When a crane's claw reaches the top, something must tell the switch and then stop the claw. That is this part. Heights are from the top of the raised claw, a flat cap 33 mm across.

The 1.2 mm hoist cord runs through the part to the claw, which swings below it. The part slides upright in a fixed brass guide, 6 mm bore, from height 13.2 to 24. It hangs 3 mm lower until the claw lifts it. A separate collar, 5 mm bore and 5 mm high, is held on the part by retaining compound and ends at height 32, where it presses the switch; lowered, it rests on the guide.

A spring, 7 mm inside and 8 outside, pushes the part down from the guide's underside and is 11.2 mm long when the claw is up. If the switch fails, the cord pulls with 67 N, which must not reach it. Indoors, unlubricated, 600 a year.

The part is a tube with a foot, turned in stainless 303 so that it slides on brass without plating and doesn't rust where the cord rubs.

The foot is a disc 18 x 2 mm, wide enough for a swinging claw to meet it flat and for the spring to stand on. Above it the tube is 6.8 mm across, inside the spring, up to a shoulder at 13.2 mm. There it meets the guide and the motion ends. At 67 N the ring of contact between 6 and 6.8 mm carries 8 MPa, and the switch feels none of it.

The sliding length is 5.93 mm in the 6 mm bore. A 4.96 mm neck, from 27 to 32 mm, seats the collar against a second shoulder. Its 0.04 mm of play is for the retaining compound, which alone keeps the spring from pushing the neck down out of the collar. The 2.8 mm bore leaves the cord free, and its mouth is countersunk to 5 mm, because the cord bends there as the claw swings.

The part in CadQuery (millimetres):

```python
"""Top stop."""

import cadquery as cq

SKIN = 0.8  # polished covers
FRAME_Z = (-76, 12)
HOIST_SWITCH = (-12, -58)
STOP_Z, STOP_TRAVEL, STOP_GUIDE, STOP_DISC = -90, 3, (9.4, 10), (18, 2)
STOP_L, STOP_NECK = HOIST_SWITCH[1] - STOP_Z, HOIST_SWITCH[1] - FRAME_Z[0] - STOP_GUIDE[1] - STOP_TRAVEL
STOP_SHOULDER = FRAME_Z[0] - SKIN - STOP_Z  # meets the stop guide, so that the cord's pull goes into the frame and not into the switch
STOP_BORE = 2.8
STOP_MOUTH = 5  # countersunk, where the swinging cord bends
LEAD = 0.3

# half section of (diameter, z) corners
section = [
    (STOP_MOUTH, 0),
    (STOP_DISC[0], 0),
    STOP_DISC,
    (6.8, STOP_DISC[1]),
    (6.8, STOP_SHOULDER),
    (5.93, STOP_SHOULDER),
    (5.93, STOP_L - STOP_NECK),
    (4.96, STOP_L - STOP_NECK),
    (4.96, STOP_L - LEAD),
    (4.96 - 2 * LEAD, STOP_L),
    (STOP_BORE, STOP_L),
    (STOP_BORE, (STOP_MOUTH - STOP_BORE) / 2),
]

result = (
    cq.Workplane("XZ")
    .polyline([(d / 2, z) for d, z in section])
    .close()
    .revolve(360, (0, 0, 0), (0, 1, 0))
)
```
